Two identical pieces, one turned end for end, form a closed magnetic frame round a solenoid coil and carry the flux of an armature with 186 mm² of steel section. The frame encloses a bobbin 44 mm long with 34 mm cheeks, one of which has an ear reaching 19 mm above the axis, and fits closely round a 20 mm steel core at one end and a 20 mm steel end piece at the other. Two live blades, 6.3 mm wide along the axis and 0.8 mm thick, pass out through the top, 9 mm either side of the centre and 30.5 mm from the inner face of one end plate, and must stay insulated; the frame is then buried in a jacket 37.5 mm wide, 53 mm high and 55 mm long, and 32,000 pieces are needed a year.

Flux sets the thickness and the quantity sets the process. DC01 is low-carbon and magnetic, and 32,000 a year pay for a die that cuts and bends 4 mm strip.

Each piece is an angle: a plate 46 mm high and 34 mm wide, and a leg that reaches 44 mm past the plate's inner face and butts against the other piece. A 20.2 mm hole leaves only 0.1 mm of air round the core.

Slots of 9 x 4 mm give the blades at least 1.2 mm all round, for the jacket to fill as insulation. Beside them the two legs still have 2 x (34 - 8) x 4 = 208 mm², more than the armature's 186 mm². Only the upper leg needs slots, but both have them, so one die makes both pieces.

The bend's inside radius is 2 mm, which fits between the round cheek and the leg.

The model, in build123d:

```python
"""Yoke half. An angle: its plate lies on Z = 0, its leg runs along Z. Two of them make the frame."""

from build123d import *

TUBE_D = 20
COIL_L = 55
COIL_BORE = TUBE_D + 0.2
SKIN, YOKE_T, YOKE_W, YOKE_H, YOKE_BEND, BLADE_SLOT = 1.5, 4, 34, 46, 2, (9, 4)
BOBBIN_L = COIL_L - 2 * (SKIN + YOKE_T)
SOCKET_AT = 36
BLADE_OFF = 9
LOW = (Align.CENTER, Align.CENTER, Align.MIN)
CUT = Mode.SUBTRACT


def rod(d, start, end, plane=Plane.XY, mode=Mode.ADD):
    with Locations(plane.offset(min(start, end))):
        Cylinder(d / 2, abs(end - start), align=LOW, mode=mode)


top, end = YOKE_H / 2, YOKE_T + BOBBIN_L
with BuildPart() as part:
    with BuildSketch(Plane.YZ) as angle:
        Polygon((-top, 0), (top, 0), (top, end), (top - YOKE_T, end), (top - YOKE_T, YOKE_T), (-top, YOKE_T), align=None)
        fillet(angle.vertices().sort_by_distance((top, 0))[0], YOKE_BEND + YOKE_T)
        fillet(angle.vertices().sort_by_distance((top - YOKE_T, YOKE_T))[0], YOKE_BEND)
    extrude(amount=YOKE_W / 2, both=True)
    rod(COIL_BORE, 0, YOKE_T, mode=CUT)
    with BuildSketch(Plane.XZ.offset(-top)):  # the blades pass through
        with Locations([(side * BLADE_OFF, SOCKET_AT - SKIN) for side in (-1, 1)]):
            SlotOverall(*BLADE_SLOT, rotation=90)
    extrude(amount=YOKE_T, mode=CUT)

result = part.part
```
